- Drives the main brush roller of a robot vacuum at 1,200 rpm, with 0.2 N m in a jam.
- Datum: gearbox floor, z 0; the roller lies toward −z on the same axis.
- Driven by a PA6 gear: module 0.6, 38 teeth, shift −0.35, 19.2 mm away, z 6.4 to 10.4.
- A ball bearing of 8 mm bore sits from z 10.7 to z 15.7. Its inner ring is 10.6 mm across.
- The case has a collar whose bore tapers from 8.24 mm at z −4.3 to 8.13 mm at z 0.8.
- The roller's end face is at z −4.9. It has a hexagonal socket 7.1 mm across flats and 5.4 mm deep.
- Owners pull the roller out to clear hair, so it must separate and re-engage by hand.
- 100,000 a year.

The distance fixes 2 × 19.2/0.6 − 38 = 26 teeth, with a shift of +0.35 to match the mating gear. In a jam the teeth carry 0.2/0.0078 = 26 N. Acetal runs well against PA6 and in the case's plain collar, so gear, shaft and drive end are one moulding.

A 7.97 mm journal fills the bearing. The 10 mm shoulder beside it touches only the inner ring. An 8 mm neck runs in the collar with 0.13 to 0.24 mm of play, and a wider step above it limits end movement to 0.2 mm.

The drive end is a hexagon 6.8 mm across flats. It enters the socket by 4.6 mm, and its play lets the roller slip on by hand. It sees about 4 MPa in torsion during a jam.

A bore of 3.8 mm keeps the shaft from being a thick lump. It stops 2 mm short of the journal's end, where a central gate fills the teeth evenly.

The part in build123d (millimetres):

```python
"""Roller gear."""

from math import acos, cos, degrees, pi, radians, sin, sqrt, tan
from build123d import *

CUT = Mode.SUBTRACT
DRAFT = 0.6
LEAD_IN = 0.4
BACKLASH = 0.06
ROLLER_WHEEL = (0.6, 26, 0.35)
CASE_DEPTH = 11.4
BEARING = (8, 10.6, 16, 5)
ROLLER_BEARING_Z = CASE_DEPTH - 0.7


def polar(r, angle):
    return r * cos(radians(angle)), r * sin(radians(angle))


def outline(points, r=0):
    """A face through (x, y) corners; (mid x, mid y, x, y) is reached by an arc."""
    edges = []
    for a, b in zip(points, points[1:] + points[:1]):
        edges.append(Edge.make_three_point_arc(a[-2:], b[:2], b[2:]) if len(b) == 4 else Edge.make_line(a[-2:], b))
    face = Face(Wire(edges))
    return face.fillet_2d(r, face.vertices()) if r else face


def paired(solid, both):
    return Compound([solid, solid.mirror(Plane.XZ)]) if both else solid


def along(axis, *levels):
    """The sketch plane and levels of a feature that runs along X (y, z), Y (x, z) or Z (x, y)."""
    return {"X": Plane.YZ, "Y": Plane.XZ, "Z": Plane.XY}[axis], *(-v if axis == "Y" else v for v in levels)


def prism(face, start, end, draft=DRAFT, axis="Z"):
    plane, start, end = along(axis, start, end)
    solid = Solid.extrude(face.translate((0, 0, start)), (0, 0, end - start))
    if draft:
        sides = [f for f in solid.faces() if abs(f.normal_at().Z) < 0.5]
        solid = solid.draft(sides, Plane((0, 0, start), z_dir=(0, 0, end - start)), draft)
    return plane.location * solid


def revolved(profile, arc=None):
    face = outline(profile).rotate(Axis.X, 90)
    return Solid.revolve(face.rotate(Axis.Z, arc[0]), arc[1] - arc[0], Axis.Z) if arc else Solid.revolve(face, 360, Axis.Z)


class Pad(BasePartObject):
    """An outline extruded from start to end, narrowing by the draft. both: on the left and on the right."""

    def __init__(self, face, start, end, mode=Mode.ADD, draft=DRAFT, axis="Z", both=False):
        super().__init__(paired(prism(face, start, end, draft, axis), both), mode=mode)


class Boss(BasePartObject):
    """A round boss or cored hole of diameter d at start, narrowing toward end."""

    def __init__(self, d, start, end, mode=Mode.ADD, draft=DRAFT, axis="Z", at=(0, 0), both=False):
        plane, start, end = along(axis, start, end)
        seat = Plane(plane.from_local_coords((*at, start)), z_dir=plane.z_dir * (end - start))
        height = abs(end - start)
        solid = Solid.make_cone(d / 2, d / 2 - height * tan(radians(draft)), height, seat) if draft else Solid.make_cylinder(d / 2, height, seat)
        super().__init__(paired(solid, both), mode=mode)


class Rod(Boss):
    """A true cylinder: a journal, a seat or a short hole."""

    def __init__(self, d, start, end, mode=Mode.ADD, **where):
        super().__init__(d, start, end, mode, draft=0, **where)


class Block(Pad):
    """An extrusion without draft."""

    def __init__(self, face, start, end, mode=Mode.ADD, **where):
        super().__init__(face, start, end, mode, draft=0, **where)


class Turned(BasePartObject):
    """A profile of (r, z) revolved about Z, all round or over an arc."""

    def __init__(self, profile, mode=Mode.ADD, arc=None):
        super().__init__(revolved(profile, arc), mode=mode)


def teeth(gear, gap_first=False):
    """An involute wheel's outline, with a tooth on +x, or a gap."""
    m, z, shift = gear
    pitch, alpha = m * z / 2, radians(20)
    base, tip, root = pitch * cos(alpha), pitch + m * (1 + shift), pitch - m * (1.25 - shift)
    low = max(base, root)

    def half(r):
        a = acos(base / r)
        return degrees((m * (pi / 2 + 2 * shift * tan(alpha)) - BACKLASH) / (2 * pitch) + tan(alpha) - alpha - tan(a) + a)

    middle, points = (low + tip) / 2, []
    for k in range(z):
        a = 360 / z * (k + gap_first / 2)
        rising = [polar(low, a - half(low)), (*polar(middle, a - half(middle)), *polar(tip, a - half(tip)))]
        falling = [polar(tip, a + half(tip)), (*polar(middle, a + half(middle)), *polar(low, a + half(low)))]
        points += [polar(root, a - half(low)), *rising, *falling, polar(root, a + half(low))] if low > root + 0.05 else rising + falling
    return outline(points)


def hexagon(across):
    return outline([polar(across / sqrt(3), 60 * k) for k in range(6)])


def add_wheel(gear, z0, z1, hub, web=None, gap_toward_motor=True):
    """A toothed rim, cored on one side down to the web at that level."""
    Block(teeth(gear, gap_first=(gear[1] % 2 == 0) == gap_toward_motor), z0, z1)
    if web:
        rim = gear[0] * (gear[1] / 2 - 1.25 + gear[2]) - 1.6
        Turned([(hub, web[0]), (rim, web[0]), (rim - 0.1, web[1]), (hub + 0.1, web[1])], CUT)


with BuildPart() as gear:
    add_wheel(ROLLER_WHEEL, 6.4, CASE_DEPTH - 1, 0, gap_toward_motor=False)
    Rod(BEARING[1] - 0.6, CASE_DEPTH - 1, ROLLER_BEARING_Z)
    Rod(BEARING[0] - 0.03, ROLLER_BEARING_Z, ROLLER_BEARING_Z + BEARING[3])
    Boss(9.6, 6.4, 1)
    Rod(8, 1, -4.7)
    Pad(hexagon(6.8), -4.7, -9.5)
    chamfer(gear.edges().group_by(Axis.Z)[0] + gear.edges().group_by(Axis.Z)[-1], LEAD_IN)
    Boss(3.8, -9.5, ROLLER_BEARING_Z + 3, CUT)

result = gear.part
```
